Fixed floor under a 205 mm carousel; tin capsules slide on it at radius 95. 60 a year, part of a sampler one person lifts.

Datum: carousel axis, floor level.
- Carousel: 201 skirt, 2.1 high, running 0.1 to 0.15 above the floor.
- Thrust bearing with shim: 90 across, 5.3 high, its top 1.5 above the floor.
- Bearing housing below: 33.96 spigot, three M4 threads at radius 23 (0°, 120°, 240°).
- Capsule guide, 10.46 across, at (−93.3, 18).
- M4 threads below: (−74.3; −15, −2, 11, 24), (−51; 12.5, 31.5), (53.5; 1, −9).
- 3 mm dowels below: (−60, 10.5), (−41, 40.5), (60.5, 1), (60.5, −14).
- Pillars, M5: (45.9, ±34.6).
- Load: 100 N down at the rim.
- Nothing may stand above the floor under the wells.

Nearly every feature is round, so the tray is turned from aluminium 6061-T6 and then drilled. Anodising gives the capsules a hard floor to slide on, and aluminium keeps it near 0.4 kg.

The floor is 4 mm thick. All the hanging units except the outer row of four M4 threads fix within radius 63, so a 130 mm boss adds 4 mm there. A rim load of 100 N acts 37.5 mm outside the boss; if 60 mm of floor shares it, the stress is 3,750/160 = 23 MPa.

The bearing sits in a 90.2 mm recess, 5.3 − 1.5 = 3.8 mm deep, which leaves 4.2 mm for the housing's countersunk screws. Every screw enters from above with its head sunk. An M4 cone is 2.2 mm deep, so even the thin floor holds it.

A lip of 202 mm bore and 1.9 mm height surrounds the skirt with 0.5 mm clearance and stays below the carousel's overhanging rim.

The model, in build123d:

```python
"""Tray. z = 0 is the underside of the thin floor; the brief's floor level is at z = 4."""

from math import cos, radians, sin
from build123d import *

LEAD = 0.5  # lead-in chamfer
CLEAR = {3: 3.4, 4: 4.5, 5: 5.5}
SUNK = 2.24  # head of an ISO 10642 screw, in diameters
DOWEL_SLIP_D = 3.03
WELLS = 66
WELL_R = 95
STEP = 360 / WELLS
CAROUSEL_D = 205
FLOOR_T = 4
LIP_H = 1.9
LIP_BORE = 202
TRAY_FOOT_D = 202
TRAY_TAPER_H = 3
BOSS_D, BOSS_H = 130, 4  # stiffens the tray and carries all that hangs under it, except what BLOCK_SCREWS hold
THRUST_SEAT_D = 90.2
THRUST_SEAT_H = 3.8
HOUSING_SCREW_R = 23
HOUSING_SPIGOT_D = 34
INDEX_X = -51
INDEX_Y = 29.5
FRAME_SCREWS, FRAME_DOWELS = [(0, -17), (0, 2)], [(-9, -19), (10, 11)]
HOLDER_SCREWS, HOLDER_DOWELS = [(53.5, 1), (53.5, -9)], [(60.5, 1), (60.5, -14)]
LOCK_X, INLET_Y = -WELL_R * cos(radians(2 * STEP)), WELL_R * sin(radians(2 * STEP))
TRAY_SCREW_X, TRAY_SCREW_YS = 19, (-15, -2, 11, 24)
CHUTE_SPIGOT_D = 10.5
PILLAR_R = 57.5
PILLAR_ANGLE = 37


def polar(r, angle):
    return r * cos(radians(angle)), r * sin(radians(angle))


def ring(r, count, start=0):
    """Evenly spaced places on a circle."""
    return [polar(r, start + k * 360 / count) for k in range(count)]


HOUSING_SCREWS = ring(HOUSING_SCREW_R, 3)
PILLARS = [polar(PILLAR_R, side * PILLAR_ANGLE) for side in (-1, 1)]
BLOCK_SCREWS = [(LOCK_X + TRAY_SCREW_X, y) for y in TRAY_SCREW_YS]
HANGER_SCREWS = [(INDEX_X + x, INDEX_Y + y) for x, y in FRAME_SCREWS] + HOLDER_SCREWS
INDEX_DOWELS = [(INDEX_X + x, INDEX_Y + y) for x, y in FRAME_DOWELS] + HOLDER_DOWELS
FIT = 2 * LEAD
TRAY_OUT = [(BOSS_D - FIT, -BOSS_H), (BOSS_D, LEAD - BOSS_H), (BOSS_D, 0), (TRAY_FOOT_D, 0), (CAROUSEL_D, TRAY_TAPER_H),
            (CAROUSEL_D, FLOOR_T + LIP_H - 0.3), (CAROUSEL_D - 0.6, FLOOR_T + LIP_H)]
TRAY_IN = [(HOUSING_SPIGOT_D + FIT, -BOSS_H), (HOUSING_SPIGOT_D, LEAD - BOSS_H), (HOUSING_SPIGOT_D, FLOOR_T - THRUST_SEAT_H),
           (THRUST_SEAT_D, FLOOR_T - THRUST_SEAT_H), (THRUST_SEAT_D, FLOOR_T - 0.3), (THRUST_SEAT_D + 0.6, FLOOR_T),
           (LIP_BORE, FLOOR_T), (LIP_BORE, FLOOR_T + LIP_H - 0.3), (LIP_BORE + 0.6, FLOOR_T + LIP_H)]
UP = Rot(0, 0, 0)


def section(outside, inside=None, fillets=()):
    """Half section of a turned piece, between two contours or one and the axis."""
    inside = inside or [(0, outside[0][1]), (0, outside[-1][1])]
    points = list(dict.fromkeys((d / 2, z) for d, z in [*outside, *reversed(inside)]))
    with BuildSketch(Plane.XZ) as sketch:
        with BuildLine():
            Polyline(*points, close=True)
        make_face()
        for (d, z), radius in fillets:
            fillet(sketch.vertices().sort_by_distance((d / 2, z, 0))[0], radius)
    return sketch.sketch


def sink(places, *steps):
    """A hole at each place, given as (diameter, depth) steps along its -z."""
    with BuildPart() as cutter:
        revolve(section([(d, -depth) for d, depth in steps]), Axis.Z)
    add([place * cutter.part for place in places], mode=Mode.SUBTRACT)


def bored(places, d, depth, lead=0):
    sink(places, (d + 2 * lead, 0), (d, lead), (d, depth))


def countersunk(places, d, depth, head=None):
    head = head or SUNK * d
    sink(places, (head, 0), (CLEAR[d], (head - CLEAR[d]) / 2), (CLEAR[d], depth))


def on(points, z, way=UP):
    return [Pos(x, y, z) * way for x, y in points]


with BuildPart() as part:
    revolve(section(TRAY_OUT, TRAY_IN), Axis.Z)
    bored(on([(LOCK_X, INLET_Y)], FLOOR_T), CHUTE_SPIGOT_D, FLOOR_T)
    bored(on(INDEX_DOWELS, FLOOR_T), DOWEL_SLIP_D, FLOOR_T + BOSS_H)
    countersunk(on(BLOCK_SCREWS + HANGER_SCREWS, FLOOR_T), 4, FLOOR_T + BOSS_H)
    countersunk(on(HOUSING_SCREWS, FLOOR_T - THRUST_SEAT_H), 4, FLOOR_T + BOSS_H)
    countersunk(on(PILLARS, FLOOR_T), 5, FLOOR_T + BOSS_H)

result = part.part
```
